A flat laser scanner has to look out through the slot between a robot's body and its deck. This part carries it. Heights are from the body's top plate; positions are from the scanner's axis, x to the rear.

- Scanner: 170 g, 70 mm across, 38 mm high, beam 29 mm above its underside. Three lugs, 4 mm thick with M3 clearance, at 33 mm radius and 180, 30 and -30 degrees.
- M3 threads in the top plate lie straight below the lugs; screws go in from above.
- The deck's lowest edge is at 64, and cables on the body reach 33. The beam must pass between with at least 5 mm to each.
- The scanner's plug sticks out 3 mm below it at (-17, 21). Its 3.5 mm lead bends down to a hole at (-27, 32) and needs about 12 mm to do so.

Dry, indoors, light vibration. 50 a year.

The height comes first. At 26 mm the beam runs at 55 mm, 9 mm under the deck's edge and 22 mm over the cables. The same height leaves 23 mm below the plug, ample for the lead's bend.

Three 9 mm posts stand directly between lugs and threads. One long M3 screw through each clamps scanner and stand together, so the posts are only pressed and never bent by the screws. The holes are 3.6 mm, since printed holes come out a little tight.

Bars 7 mm wide and 4 mm high join the posts into a triangle at the foot. They keep the spacing while the scanner is being fitted. Lying flat on the plate, they stay clear of the plug and lead above.

With 170 g to carry, PA12 is strong enough, and at 50 a year powder printing gives the shape in one piece without a tool.

The part in build123d (millimetres):

```python
"""Lidar stand."""

import math
from build123d import *

CLEAR = {2.5: 2.9, 3: 3.4, 4: 4.5, 6: 6.6, 12: 13}  # clearance holes


def polar(r, angle):
    return r * math.cos(math.radians(angle)), r * math.sin(math.radians(angle))


STAND_H, STAND_POST_D, STAND_BAR_W, STAND_BAR_H = 26, 9, 7, 4
STAND_ANGLES = (180, 30, -30)
STAND_POSTS = [polar(33, angle) for angle in STAND_ANGLES]
UP = (Align.CENTER, Align.CENTER, Align.MIN)

with BuildPart() as stand:
    with BuildSketch():
        for a, b in zip(STAND_POSTS, STAND_POSTS[1:] + STAND_POSTS[:1]):
            SlotCenterPoint(((a[0] + b[0]) / 2, (a[1] + b[1]) / 2), b, STAND_BAR_W)
    extrude(amount=STAND_BAR_H)
    with Locations(*STAND_POSTS):
        Cylinder(STAND_POST_D / 2, STAND_H, align=UP)
        Hole((CLEAR[3] + 0.2) / 2)

result = stand.part
```
